Behind the door opening of a dusty workshop cabinet, something must carry the door's foam seal and give the lock a hold. The opening is 390 × 465 mm in a 1.5 mm steel wall. Depths count inward from the wall's outer face: the edges of the door's ribs stop at 14.6 mm, 2.75 mm inside the opening's edge, and must press 2 mm into a self-adhesive foam strip 10 mm wide and 6 mm thick; the lock's cam sweeps at 20.2 mm, its axis 35 mm from one upright edge and its tip 35 mm from that axis. Equipment is served through the opening, so as much as possible stays free; 200 cabinets are made a year.

The seal needs a flat face all round at 14.6 − 2 + 6 = 18.6 mm depth. A frame cut in one piece from 1.5 mm DC01 gives that without joints under the foam. Its four outer edges are folded forward until they meet the wall's inside, where they are welded all round. The folds leave each corner open, with a slit of 0.3 mm and a hole of about 2 mm at the bends, and dust would pass there behind the seal. So the four corners are welded shut too, from outside the frame like the seam at the wall, before powder coat and foam. The welding wire fills slit and hole; both lie at least 4.75 mm outside the foam, so its face stays flat.

The face reaches 9 mm inside the opening. The foam, centred on the door's ribs, needs 7.75 mm of that; the rest is margin for sticking it on. The clear way through is still 372 × 447 mm.

With 1.5 mm of sheet the frame's back lies at 20.1 mm. The cam sweeps 0.1 mm behind it and overlaps it by 9 mm, so the same face carries the seal and holds the lock. Powder coat and folding tolerance can use up that 0.1 mm; the door is then pressed in a few tenths further while the key turns, for which the 4 mm of foam left under the ribs gives room. The flanges run forward, away from the cam.

The part in OpenSCAD (millimetres):

```openscad
// Door stop. z = 0 is the face under the foam, 18.6 mm inward from the wall's outer face, and +z points further inward; x runs from the wall's edge on the hinge side, y up from the floor.

$fn = 96;

SHEET_T = 1.5;
BEND_R = 1.5;
DOOR_Y = [60, 450];
DOOR_Z = [170, 635];
LOCK_L = 20;
// the frame behind the door: its face inside and outside the opening, and below the wall's outside
JAMB_IN = 9;
JAMB_OUT = 7;
JAMB_Z = LOCK_L + 0.1 - SHEET_T;

lap = 1;  // how far a bend's profile runs on into the flat sheet at either end

function oblong(x0, x1, y0, y1) = [[x0, y0], [x1, y0], [x1, y1], [x0, y1]];

// Corners so far outside the door's opening.
function doorway(out) =
    oblong(DOOR_Y[0] - out, DOOR_Y[1] + out, DOOR_Z[0] - out, DOOR_Z[1] + out);

// Points round the bend's axis, from one angle to another.
function arc(r, from, to, n = $fn / 4) =
    [for (i = [0 : n]) let (a = from + (to - from) * i / n)
        [r * cos(a), -BEND_R + r * sin(a)]];

// The sheet's edge round a bend: x points out of the face, y is its height.
module bend() {
    polygon(concat(
        [[-lap, SHEET_T]],
        arc(BEND_R + SHEET_T, 90, 0),
        [[BEND_R + SHEET_T, -BEND_R - lap], [BEND_R, -BEND_R - lap]],
        arc(BEND_R, 0, 90),
        [[-lap, 0]]
    ));
}

// A flange lies left of its edge and folds down.
module flange(start, end, long) {
    along = end - start;
    length = norm(along);
    over = BEND_R - 0.2;
    translate([start[0], start[1], 0])
        rotate([0, 0, atan2(along[1], along[0])]) {
            rotate([90, 0, 90])
                linear_extrude(length)
                    bend();
            translate([-over, BEND_R, -BEND_R - long])
                cube([length + 2 * over, SHEET_T, long]);
        }
}

// Flanges all round an oblong; its corners stay open, to be welded shut.
module tray(corners, long) {
    for (i = [0 : 3])
        flange(corners[(i + 1) % 4], corners[i], long);
}

// Welded all round behind the opening, and shut at its four corners against dust. It carries the gasket, and the lock's cam bears on its back.
module stop_sheet() {
    face = doorway(JAMB_OUT);
    linear_extrude(SHEET_T)
        difference() {
            polygon(face);
            offset(r = 3) offset(delta = -3) polygon(doorway(-JAMB_IN));
        }
    tray(face, JAMB_Z - SHEET_T - BEND_R);
}

stop_sheet();
```
